A brass roller-bearing cage has thirteen bars that end in one plane, 9.6 mm below the bearing's mid-plane, and this part ties those ends together and stops the cage moving along the rollers. The cage is 89 mm outside and 74.5 mm inside. A soft steel rivet of 2 mm diameter stands from each bar on an 83 mm circle, at 27.7 degree spacing, and will be headed over this part. The roller ends run 0.1 mm from its upper face. Nothing may stand lower than 13.5 mm below the mid-plane, where the bearing's side face lies. It turns at up to 1,600 rpm in gear oil at 100 °C and takes only light axial pushes from the rollers. Make 20,000 a year.

A flat ring is enough, with the cage's own 89 and 74.5 mm diameters. At 3 mm thick it ends 12.6 mm below the mid-plane, 0.9 mm inside the bearing's face. The holes are 2.2 mm, so the ring drops over thirteen rivets at once and the shanks swell to fill them.

Heads above the surface would use up that 0.9 mm, so each hole has a 90 degree countersink, 3.8 mm across and 0.8 mm deep, for a flush head. It leaves 2.2 mm of straight hole above it and 0.9 mm of metal to the chamfered outer edge. The outer face's edges are chamfered 0.2 mm.

I use the same CW617N brass as the bars: it expands with them and runs well against the roller ends. The ring is parted from tube, faced on its seat, drilled, countersunk and tumbled.

CAD program (FreeCAD, mm):

```python
"""Cage cover."""

import FreeCAD as App
import Part
from FreeCAD import Vector
import math

ROLLERS = 13
ROLLER_L = 19
CAGE_OD = 89
CAGE_ID = 74.5
CAGE_SIDE = 3  # thickness of the cover, and of the ring that joins the bars at their other end
CAGE_CHAMFER = 0.2
POCKET_PLAY = 0.2  # across and along a roller
RIVET_CIRCLE = 83  # outside the waist of the bars
COVER_HOLE = 2.2  # riveting swells the shank to fill it
HEAD_D = 3.8  # 90 degree rivet head, flush with the cover
POCKET_L = ROLLER_L + POCKET_PLAY
CAGE_W = POCKET_L + 2 * CAGE_SIDE
PITCH_ANGLE = 360 / ROLLERS

bottom = Vector(0, 0, -CAGE_W / 2)
cover = Part.makeCylinder(CAGE_OD / 2, CAGE_SIDE, bottom).cut(
    Part.makeCylinder(CAGE_ID / 2, CAGE_SIDE, bottom)
)
outer_edges = [e for e in cover.Edges if abs(e.CenterOfMass.z - bottom.z) < 1e-6]
cover = cover.makeChamfer(CAGE_CHAMFER, outer_edges)

holes = []
heads = []
for i in range(ROLLERS):
    angle = math.radians((i + 0.5) * PITCH_ANGLE)
    pos = bottom + Vector(math.cos(angle), math.sin(angle), 0) * (RIVET_CIRCLE / 2)
    holes.append(Part.makeCylinder(COVER_HOLE / 2, CAGE_SIDE + 2, pos - Vector(0, 0, 1)))
    heads.append(Part.makeCone(HEAD_D / 2, 0, HEAD_D / 2, pos))

cover = cover.cut(holes).cut(heads)

result = cover
Part.show(result)
```
